A free-running wheel under a mower's nose meets kerbs first and lifts the front onto them. A pair of these parts holds it, one at each side. Origin: the wheel's axle; forward and up are positive.

- Wheel: 200 mm diameter, with a sleeve 70 mm long between the two parts. An M12 bolt goes through all three.
- Support: a rectangular steel cross tube, 38 mm deep fore and aft and 51 mm high. Its rear face is 57 mm forward and its underside 91 mm up. Welding to it is allowed.
- Load: a 100 mm kerb pushes the wheel back and up, 28° above the horizontal, with 1.5 kN. Allow double for shock. The pair shares it.
- The bolt must go in from the side.
- Mud, stones, hosing.
- 600 a year.

The kerb's push passes about 107 mm from the tube's lower rear corner. Each cheek takes 750 N, so the moment there is 80 N m, or 160 N m with shock.

All of this acts in the cheek's own plane, so a flat plate is the right shape: 4.76 mm S235, laser-cut, with no bends. It widens from 36 mm at the axle to about 48 mm at the tube's corner. With a section modulus of 4.76 × 48² / 6 = 1,830 mm³ the shock case gives about 87 MPa there.

The top is notched to hug the tube's lower rear corner. It bears on about 30 mm of the underside and 18 mm of the rear face. The two edges place the cheek for welding, and the weld can pull on one face while the other pushes.

The axle hole is 12.3 mm for the M12 bolt. The plate is tumbled to take off the sharp edges, then coated with the frame, with the hole masked.

The model, in CadQuery:

```python
"""Nose cheek. Hugs the cross tube's lower rear corner; the origin lies on the wheel's axle, x points to the rear and y up."""

import math
import cadquery as cq

PLATE_T = 4.76
BEAM_W, BEAM_H = 38.1, 50.8  # the cross tube: depth fore and aft, and height


def sin(degrees):
    return math.sin(math.radians(degrees))


def cos(degrees):
    return math.cos(math.radians(degrees))


CARRIER_Z = 263
MAIN_Y = 181
NOSE_RAIL_Y = 370
JOG_X = -570
FRONT_X = -1216
JOG_END_X = JOG_X - (NOSE_RAIL_Y - MAIN_Y)
NOSE_WHEEL_AT = cq.Vector(-1140, 0, 147)


def oblong(x0, x1, y0, y1):
    return [(x0, y0), (x1, y0), (x1, y1), (x0, y1)]


def lever(*eyes):
    """Outline round circles (x, y, radius), given counter-clockwise, joined by their tangents."""
    ways = []
    for (x0, y0, r0), (x1, y1, r1) in zip(eyes, eyes[1:] + eyes[:1]):
        ways.append(math.degrees(math.atan2(y1 - y0, x1 - x0) - math.acos((r0 - r1) / math.hypot(x1 - x0, y1 - y0))))

    def rim(eye, a):
        return (eye[0] + eye[2] * cos(a), eye[1] + eye[2] * sin(a))

    outline = cq.Workplane("XY").moveTo(*rim(eyes[0], ways[-1]))
    for k, eye in enumerate(eyes):
        middle = ways[k - 1] + (ways[k] - ways[k - 1]) % 360 / 2
        if k > 0:
            outline = outline.lineTo(*rim(eye, ways[k - 1]))
        outline = outline.threePointArc(rim(eye, middle), rim(eye, ways[k]))
    return outline.close()


NOSE_RAIL_X = (FRONT_X + BEAM_W / 2, JOG_END_X)

x, up = NOSE_RAIL_X[0] - NOSE_WHEEL_AT.x, CARRIER_Z - BEAM_H / 2 - NOSE_WHEEL_AT.z
tube = cq.Workplane("XY").polyline(oblong(x - BEAM_W, x, up, up + BEAM_H)).close().extrude(PLATE_T)
cheek = (
    lever((0, 0, 18), (x + 6, up + 14, 6), (x - BEAM_W + 8, up - 4, 4))
    .moveTo(0, 0)
    .circle(12.3 / 2)
    .extrude(PLATE_T)
    .cut(tube)
)

result = cheek
```
